Between the two upright cheeks of a drone's camera cradle, a small cross-piece must keep the front of the pair centred on the deck when the camera pushes sideways with about 5 N. With the deck's top as datum, a 5 mm round post crosses between the cheeks with its axis 8.3 mm up; it is 20 mm long, and screws draw the cheeks against its ends. Directly below it the deck, 1.5 mm thick, has a round-ended slot 9.1 mm long and 1.6 mm wide. There is no room for further screws. The yearly need is 2,000, and the cheeks are cut from phenolic sheet.

The post's own screws can do the fastening. I make the web 20.08 mm wide, 0.08 mm more than the post is long, so the cheeks grip the web first when the screws are tightened. It is 5.8 mm high and fills the space up to the post's underside, so it cannot lift out of the deck.

An 8 mm tab reaches 1.5 mm down through the slot and carries the side load into the deck. The tab's tips are rounded for easy entry. At its roots, round reliefs of 0.8 mm radius let the shoulders sit flat on the deck, where a router would otherwise leave a fillet.

The web is cut from 1.5 mm phenolic sheet, on the router that already cuts the cheeks. Two windows of 6.5 x 2 mm lighten it. So small a piece has little tape under it, so it is routed in light passes.

The model, in build123d:

```python
"""Cradle web. Stands in the deck under the front post, whose screws clamp it between the cheeks.

Drawn lying flat: y is the height above the deck's top, and z runs through the sheet's thickness.
"""

from build123d import *

ROOF_T = 1.5
WEB_T = 1.5
NIP = 0.08  # the web is so much wider than the post above it is long, so the post's screws clamp it
RELIEF_R, TAB_LEAD_IN = 0.8, 0.4  # the router's relief at the root of a tab, and the round at its tip
PILLAR_D = 5
CRADLE_W = 20
LIP_POST = (63.7, 8.3)
WEB_H = LIP_POST[1] - PILLAR_D / 2
WEB_TAB_W = 8
WEB_WINDOW_Y, WEB_WINDOW_L, WEB_WINDOW_H = 4.5, 6.5, 2

with BuildPart() as web:
    with BuildSketch():
        Rectangle(CRADLE_W + NIP, WEB_H, align=(Align.CENTER, Align.MIN))
        RectangleRounded(WEB_TAB_W, 2 * ROOF_T, TAB_LEAD_IN)
        with GridLocations(WEB_TAB_W + 2 * RELIEF_R, 0, 2, 1):
            Circle(RELIEF_R, mode=Mode.SUBTRACT)
        with Locations((-WEB_WINDOW_Y, (WEB_H + RELIEF_R) / 2), (WEB_WINDOW_Y, (WEB_H + RELIEF_R) / 2)):
            RectangleRounded(WEB_WINDOW_L, WEB_WINDOW_H, RELIEF_R, mode=Mode.SUBTRACT)
    extrude(amount=WEB_T)

result = web.part
```
